The finger reaches from a gripper's jaw down to the workpiece. Heights run from the jaw's axis, depths from the jaw's end face, positive outward.
- Jaw face, 28 mm round: M5 threads, 7.7 deep, at radius 9.5, 0°, 90°, 180° and 270°; two 4 mm dowels, same radius, at 45° and 225° seen from outside, stand 4 mm proud.
- A seal cover, 45 × 38 mm, ends 0.5 mm behind the jaw face.
- Two grip inserts, 7.94 mm across and 10.7 mm long, with M4 threads in their backs, at heights −76.5 and −88.5. Their faces stand at depth −13.2.
- Largest load 620 N outward at height −82.5.
- Room: down to height −110, out to depth 20.
- Light, because it rides on a small robot. Coolant; 1,500 a year; must come off with common keys.

The load bends the finger most just below its root. There the shank is 14.8 × 11 mm, and 620 N on a 58 mm lever gives 124 MPa. 7075-T6 carries that with about a quarter of its yield, at a third of steel's weight.

The root is 36 × 35 mm, wide enough for four M5 heads sunk 5.4 mm, and runs into the shank with R6 corners. Under each head 5.6 mm of metal remain.

At the tip a block stands 10 mm inward, so each insert gets a seat 7.5 mm deep and still stands 3.2 mm proud. Its M4 screw enters from outside, through a bore 8.5 mm deep, and pulls against a 5 mm floor.

I mill the inner side first: seat face, dowel holes and insert seats then share one set-up, and that fixes the gripping radius. The dowel holes are 0.03 mm over size, so the finger slips on and off. It is anodised black.

CAD program (build123d, mm):

```python
"""Finger."""

from math import cos, radians, sin
from build123d import *

PALM_Z = 75
JAW_H = 19
LEAD_IN = 0.3
CLEAR = {3: 3.4, 4: 4.5, 5: 5.5, 6: 6.6}  # ISO 273 medium holes
REAM_STOCK, REAM_ROOM = 0.2, 0.8  # the drilled hole under a reamed one is so much smaller and deeper
FINGER_T = 11
FINGER_CHAMFER = 1
FINGER_DROP = PALM_Z + JAW_H
ROOT_W, ROOT_UP, ROOT_DOWN, ROOT_CORNER, ROOT_TOP_CORNER = 36, 16.5, 18.5, 3, 2
SHANK_W, SHANK_BLEND = 14.8, 6
TIP_L, TIP_T, TIP_CORNER = 23, 10, 6
CHAMFER_END, CHAMFER_END_R = 21.5, 3  # the inner chamfers run out in a cone at the tip block
ROOT_SCREW_R, ROOT_BORE_D, ROOT_BORE_DEPTH, BORE_CHAMFER = 9.5, 9.5, 5.4, 0.4
ROOT_PIN_D = 4
ROOT_PIN_PLAY = 0.03
ROOT_PIN_IN_FINGER = 4.4
ROOT_PIN_ANGLES = (45, 225)
INSERT_D = 8
INSERT_PITCH = 12
INSERT_SEAT = 7.5
TIP_BORE_D = 8
TIP_BORE_DEPTH = 8.5
TIP_Y = TIP_L / 2 - FINGER_DROP
UP = (Align.CENTER, Align.CENTER, Align.MIN)
DOWN = (Align.CENTER, Align.CENTER, Align.MAX)


def polar(r, angle, across=0):
    a = radians(angle)
    return (r * cos(a) - across * sin(a), r * sin(a) + across * cos(a))


ROOT_SCREWS = [polar(ROOT_SCREW_R, a) for a in (0, 90, 180, 270)]
ROOT_PINS = [polar(ROOT_SCREW_R, a) for a in ROOT_PIN_ANGLES]
INSERTS = [(0, TIP_Y + side * INSERT_PITCH / 2) for side in (1, -1)]


def hole(d, depth, mouth=0):
    Cylinder(d / 2, depth, align=DOWN, mode=Mode.SUBTRACT)
    if mouth:
        Cone(d / 2, d / 2 + mouth, mouth, align=DOWN, mode=Mode.SUBTRACT)


def finger_outline():
    right = [(SHANK_W / 2, -FINGER_DROP), (SHANK_W / 2, -ROOT_DOWN), (ROOT_W / 2, -ROOT_DOWN), (ROOT_W / 2, ROOT_UP)]
    with BuildSketch() as outline:
        Polygon(*right, *[(-x, y) for x, y in reversed(right)], align=None)
        for (x, y), radius in zip(right, (TIP_CORNER, SHANK_BLEND, ROOT_CORNER, ROOT_TOP_CORNER)):
            fillet([outline.vertices().sort_by_distance((side * x, y, 0))[0] for side in (-1, 1)], radius)
    return outline.sketch


def tip_outline():
    with BuildSketch() as outline:
        with Locations((0, TIP_Y)):
            RectangleRounded(SHANK_W, TIP_L, TIP_CORNER)
    return outline.sketch


with BuildPart() as finger:
    extrude(finger_outline(), FINGER_T)
    chamfer(finger.edges().group_by(Axis.Z)[0] + finger.edges().group_by(Axis.Z)[-1], FINGER_CHAMFER)
    # Tip block, and the run-out of the inner chamfers
    with Locations((0, TIP_CORNER - FINGER_DROP)):
        Box(SHANK_W, CHAMFER_END - TIP_CORNER, FINGER_CHAMFER, align=(Align.CENTER, Align.MIN, Align.MIN))
    with Locations([(side * (SHANK_W / 2 - FINGER_CHAMFER + CHAMFER_END_R), CHAMFER_END - FINGER_DROP) for side in (-1, 1)]):
        Cone(CHAMFER_END_R, 0, CHAMFER_END_R, align=UP, mode=Mode.SUBTRACT)
    extrude(Pos(0, 0, -TIP_T) * tip_outline(), TIP_T + FINGER_CHAMFER)
    chamfer(finger.edges().group_by(Axis.Z)[0], FINGER_CHAMFER)
    with Locations((0, 0, FINGER_T)):
        with Locations(ROOT_SCREWS):
            hole(CLEAR[5], FINGER_T)
            hole(ROOT_BORE_D, ROOT_BORE_DEPTH, BORE_CHAMFER)
        with Locations(INSERTS):
            hole(CLEAR[4], FINGER_T + TIP_T)
            hole(TIP_BORE_D, TIP_BORE_DEPTH, BORE_CHAMFER)
    # Seats of the dowels and inserts
    with Locations([Pos(x, y) * Rot(180, 0, 0) for x, y in ROOT_PINS]):
        hole(ROOT_PIN_D - REAM_STOCK, ROOT_PIN_IN_FINGER + REAM_ROOM)
        hole(ROOT_PIN_D + ROOT_PIN_PLAY, ROOT_PIN_IN_FINGER, LEAD_IN)
    with Locations([Pos(x, y, -TIP_T) * Rot(180, 0, 0) for x, y in INSERTS]):
        hole(INSERT_D, INSERT_SEAT, LEAD_IN)

result = finger.part
```
